Four of these hold a hot plate above a plastic base. Each also sets how far a sponge pad under the plate is squeezed. Origin on the part's axis at the plate's underside, z up, in mm.

- Hot plate: an M3 thread from below, 7 deep; 100 °C in use, 120 °C after a fault.
- Clamp plate: 2 thick, with a hole 7 across. It must be carried with its underside at z = -5, against the pad's push.
- Base: a seat at z = -20 in a socket 1.5 deep, 8 across and flaring to 9. A 2.9 × 9.5 tapping screw comes up through its 2.5 floor. The base should stay cool.
- Plate, pad and clamp plate are tested as a unit before they meet the base.
- Up to 40 N downward on one part.
- 12,000 a year.

The part has to join a hot plate to a cool base without joining them thermally. A steel standoff would conduct several watts, so I mould PBT-GF30 over the head of an M3×12 stud. The stud reaches 5 mm into the plate. The base's screw ends 4 mm short of the stud's head, so no metal runs right through, and only about 0.4 W crosses.

The spigot is 5 mm long and stops against the plate, so the shoulder always carries the clamp plate at the right height, however hard the post is tightened. At 6.4 to 6.6 mm across it passes the 7 mm hole. Its end has 25 mm² round the stud, so 40 N gives 1.6 MPa.

Below the shoulder is a 9 mm hexagon, 6 mm high, for a spanner. The leg tapers from 8 to 7.7 mm, which gives draft and enters the socket easily. Its pilot hole is 8.5 mm deep, for 7 mm of screw.

CAD program (FreeCAD, mm):

```python
"""Post. Moulded on its stud and screwed into the plate; the shoulder under the clamp plate lies at z = 0."""

import math
import FreeCAD as App
import Part
from FreeCAD import Vector

DRAFT = 1
LEAST_DRAFT = 0.6
TOP_Z = 70
BLOCK_H = 32
M3 = 3
PLATE_T = 8
PAD_T = 4
PAD_SQUEEZE = 1
CLAMP_T = 2
POST_D = 8
POST_HEX = 9
POST_HEX_H = 6
SPIGOT_D = 6.4
STUD_L, STUD_OUT, POST_PILOT, POST_PILOT_L = 12, 5, 2.4, 8.5
BLOCK_Z = TOP_Z - BLOCK_H
PLATE_Z = BLOCK_Z - PLATE_T
CLAMP_Z = PLATE_Z - PAD_T + PAD_SQUEEZE - CLAMP_T
STUD_Z = PLATE_Z + STUD_OUT - STUD_L
SEAT_Z = 10


def tan(degrees):
    return math.tan(math.radians(degrees))


def hexagon(flat_radius, z=0):
    """Hexagonal wire with two flats facing +x and -x."""
    r = flat_radius / math.cos(math.radians(30))
    angles = [math.radians(30 + 60 * i) for i in range(6)]
    points = [Vector(r * math.cos(a), r * math.sin(a), z) for a in angles]
    return Part.makePolygon(points + points[:1])


def make_stud():
    head = Part.Face(hexagon(2.75)).extrude(Vector(0, 0, 2))
    shank = Part.makeCylinder(M3 / 2, STUD_L, Vector(0, 0, -STUD_L))
    return head.fuse(shank).removeSplitter()


spigot, leg = PLATE_Z - CLAMP_Z, CLAMP_Z - SEAT_Z
post = Part.makeLoft([
    hexagon(POST_HEX / 2 - POST_HEX_H * tan(DRAFT), -POST_HEX_H),
    hexagon(POST_HEX / 2),
], True, True)
post = post.multiFuse([
    Part.makeCone(SPIGOT_D / 2 + 0.1, SPIGOT_D / 2, spigot),
    Part.makeCone(POST_D / 2 - leg * tan(LEAST_DRAFT), POST_D / 2, leg, Vector(0, 0, -leg)),
]).removeSplitter()
post = post.cut(Part.makeCone(POST_PILOT / 2 + 0.05, POST_PILOT / 2 - 0.05, POST_PILOT_L, Vector(0, 0, -leg)))
stud_place = App.Placement(Vector(0, 0, STUD_Z - CLAMP_Z), App.Rotation(Vector(1, 0, 0), 180))
post = post.cut(make_stud().transformed(stud_place.toMatrix()))

result = post.removeSplitter()
Part.show(result)
```
